The robot finds its dock by a 38 kHz infrared beacon. We need a housing for the rear receiver, which must see the beacon from behind and from both sides. The receiver is 5.6 mm across and 7 mm long, looks up, and has its leads below. The housing stands in the top cover. Heights are from the floor: a hole 13.1 mm across at 78.2 narrows by 1 degree a side down to 71.5, and a recess 17.7 mm across opens from 78.2 to the rim at 80. A laser scanner 162.5 mm away looks out level at 81, and the post may hide no more than 8 degrees of its view. Expect knocks from hands and furniture. 100,000 a year.

The wall itself has to be the window, so the post is moulded in a dark polycarbonate that passes infrared. It is also tough enough for knocks.

It is a cup, open below. The receiver slides up a bore of 10 to 10.4 mm until it meets the crown. That puts the receiver's top at 81.4, above the rim, where light comes through the wall from behind and from both sides. But this light comes in level, 90 degrees off the axis of a receiver that looks up, and such a receiver's range is already halved at about 45 degrees. So a conical pit in the crown's top, 7.2 mm across and 3 mm deep, turns the light down. The wall beside it leans 12.5 degrees, and bends level light up by 4.6 degrees. The pit's side stands 50.2 degrees from the axis, so light aimed at the middle meets it from within at 50.2 - 4.6 = 45.6 degrees, and polycarbonate reflects all light beyond 39.6. A 90 degree pit would have less than 1 degree to spare. The light leaves the crown's flat underside 9 degrees off the receiver's axis. What enters the wall between 82.3 and 85.1 lands within 2.7 mm of the axis, on a receiver that reaches out 2.8 mm.

The pit, the wall and the underside are polished. The pit stays bare, without paint or glue, and has to be wiped dry if water gets in, because water lets the light escape. The crown is 1.6 mm thick under the pit's point but 4.6 mm round it, so it needs long packing and cooling, or sink marks would bend the light.

The receiver must also sit in the middle: the bore alone would leave it 2.2 mm of play on each side, and that far off the point it would miss most of the light from one side. Three ribs in the bore, 5 mm high, leave it 0.05 mm at its top and 0.15 mm at their lower ends. It is glued to those lower ends, so that no glue gets on its top.

A spigot 12.8 mm across at its foot leaves a thin gap for glue in the tapered hole, and a shoulder at 78.2 sets the height. Above the shoulder the head flares to 19.2 mm and covers the edge of the recess. At 162.5 mm that width hides 19.2 / 162.5 rad = 6.8 degrees, inside the 8 allowed. The mould parts at the edge of the crown, where the line is hard to see.

CAD program (build123d, mm):

```python
"""Receiver post."""

from math import acos, sin, tan
from build123d import *

DECK = 74
POST_TOP = 86
POST_R = 9.6
POST_SEAT = 78.2
PIT_R, PIT_DEEP = 3.6, 3  # a polished pit in the crown, which turns level light down
RECEIVER_TOP = POST_TOP - PIT_DEEP - 1.6  # the crown's underside, where the receiver stops


def closed(runs):
    """A face from runs of one point (a corner) or three (an arc), joined by lines."""
    runs, edges = [[Vector(*p) for p in run] for run in runs], []
    for run, following in zip(runs, runs[1:] + runs[:1]):
        if len(run) == 3:
            edges.append(Edge.make_three_point_arc(*run))
        if (run[-1] - following[0]).length > 1e-5:
            edges.append(Edge.make_line(run[-1], following[0]))
    return Face(Wire(edges))


def outline(*corners):
    """A face through corners (x, y) or (x, y, radius)."""
    runs = []
    for before, corner, after in zip(corners[-1:] + corners[:-1], corners, corners[1:] + corners[:1]):
        at, r = Vector(*corner[:2]), corner[2] if len(corner) > 2 else 0
        a, b = ((Vector(*p[:2]) - at).normalized() for p in (before, after))
        half = acos(max(-1, a.dot(b))) / 2
        runs.append([at + a * (r / tan(half)), at + (a + b).normalized() * (r / sin(half) - r), at + b * (r / tan(half))] if r else [at])
    return closed(runs)


def turned(*profile):
    """A profile of (r, z) or (r, z, corner radius), revolved about z."""
    return Solid.revolve(outline(*profile).moved(Plane.XZ.location), 360, Axis.Z)


def rib_end(r, half, level):
    """The outline of a rib's end, from that radius into the bore's wall."""
    return outline((r, -half), (5.5, -half), (5.5, half), (r, half)).moved(Pos(0, 0, level)).outer_wire()


with BuildPart() as post:
    add(turned((0, RECEIVER_TOP), (5, RECEIVER_TOP), (5.2, DECK), (6.4, DECK), (6.47, POST_SEAT), (POST_R - 2.2, POST_SEAT), (POST_R - 0.8, POST_TOP - 4.5, 8), (POST_R, POST_TOP - 0.9), (POST_R - 0.2, POST_TOP, 0.6), (PIT_R, POST_TOP), (0, POST_TOP - PIT_DEEP)))
    with PolarLocations(0, 3):  # ribs that centre the receiver, drafted to draw downward
        add(Solid.make_loft([rib_end(2.95, 0.4, RECEIVER_TOP - 5), rib_end(2.85, 0.5, RECEIVER_TOP)], ruled=True))

result = post.part
```
